Closing the rear of each bore in a twin pneumatic cylinder takes 2,000 plugs a year, removable with hand tools and flush with the body. Measured inward from the body's rear face, a cone opens to 36.8 mm at the face, a smooth 35.5 mm seat reaches to 4.2 mm, an M35 x 1.5 thread to 11.7 mm and a plain 33.5 mm bore to 14 mm, where a step down to the 32 mm barrel lies. The plug must seal 0.7 MPa, stand 1.5 MPa at proof, stay locked under blows of 1.7 kN, and hold an elastic ring 25.8 mm across and 3 mm thick, with a 26.8 x 1.1 mm bead at its base, whose face stands 15 mm in.

Blows from the piston would shake a loose thread, so the plug's 33.1 mm nose is jammed on the step at the barrel's end. At 20 N m that locks it without adhesive.

It is 6061-T6, turned from bar, drilled and anodised. Proof pressure on the 35.5 mm seat gives 1.5 x 990 = 1.5 kN, carried by some 4 mm of engaged thread.

The O-ring, of 2 mm cord, sits behind the thread in a groove 32.3 mm at its root. It is squeezed by 20 % in the smooth seat and never touches the thread's edges. The head flares to a 36 mm rim that covers the inner part of the body's cone.

The inner face has a seat 2 mm deep with an undercut, so the elastic ring snaps in and stands 1 mm proud. Two 3 mm holes, 24 mm apart, take a pin spanner, so nothing projects behind the body.

CAD program (CadQuery, mm):

```python
"""Rear plug. z = 0 is its inner face, 14 mm in from the body's rear face, and z points rearward. The bumper is the elastic ring."""

import math
import cadquery as cq

edge = 0.3
drill_point, lead_angle = 118, 30  # the seals enter the body over cones of this angle
plug_seal_bore_d = 35.5
plug_thread = 35
plug_l = 14
bumper_d = 26
bumper_seat_depth = 2
undercut_d = 27
undercut_w = 1.3
plug_head_d, plug_head_l = plug_seal_bore_d - 0.1, 1.4
plug_face_d, plug_rim_l = 36, 0.3  # the head flares out to this rim, which covers the inner part of the bore's cone
plug_groove_w = 2.65
plug_root_d = 32.3
plug_nose_d, plug_nose_l = 33.1, 4.6  # the nose is jammed on the barrel's end at 20 N m, which locks the thread
pin_d = 3
pin_pitch = 24
pin_depth = 4


def point_l(d):
    """Length of a drill's point."""
    return d / 2 / math.tan(math.radians(drill_point / 2))


def cone_l(rise):
    """Length of a lead-in that opens so much a side."""
    return rise / math.tan(math.radians(lead_angle))


def half_section(points):
    """A turned outline of (radius, z), ready to revolve about z."""
    return cq.Workplane("XZ").polyline(points).close()


def drilled(d, depth):
    """What a drill takes away below z = 0."""
    outline = half_section([(0, 0), (d / 2, 0), (d / 2, -depth), (0, -depth - point_l(d))])
    return outline.revolve(360, (0, 0, 0), (0, 1, 0))


def bumper_seat():
    """The wall of a bumper's seat as (radius, depth), from its floor to its mouth."""
    lip = bumper_seat_depth - undercut_w
    return [(undercut_d / 2, bumper_seat_depth), (undercut_d / 2, lip), (bumper_d / 2, lip), (bumper_d / 2, edge), (bumper_d / 2 + edge, 0)]


nose_r, root_r, thread_r, head_r, head_z = plug_nose_d / 2, plug_root_d / 2, plug_thread / 2, plug_head_d / 2, plug_l - plug_head_l
face_r, rim_z = plug_face_d / 2, plug_l - plug_rim_l
plug = half_section([(0, bumper_seat_depth), *bumper_seat(), (nose_r, 0),
                     (nose_r, plug_nose_l), (thread_r, plug_nose_l + thread_r - nose_r), (thread_r, head_z - plug_groove_w), (root_r, head_z - plug_groove_w),
                     (root_r, head_z), (head_r, head_z), (head_r, rim_z - cone_l(face_r - head_r)), (face_r, rim_z), (face_r, plug_l), (0, plug_l)]).revolve(360, (0, 0, 0), (0, 1, 0))
for x in (pin_pitch / 2, -pin_pitch / 2):
    plug = plug.cut(drilled(pin_d, pin_depth).translate((x, 0, plug_l)))

result = plug
```
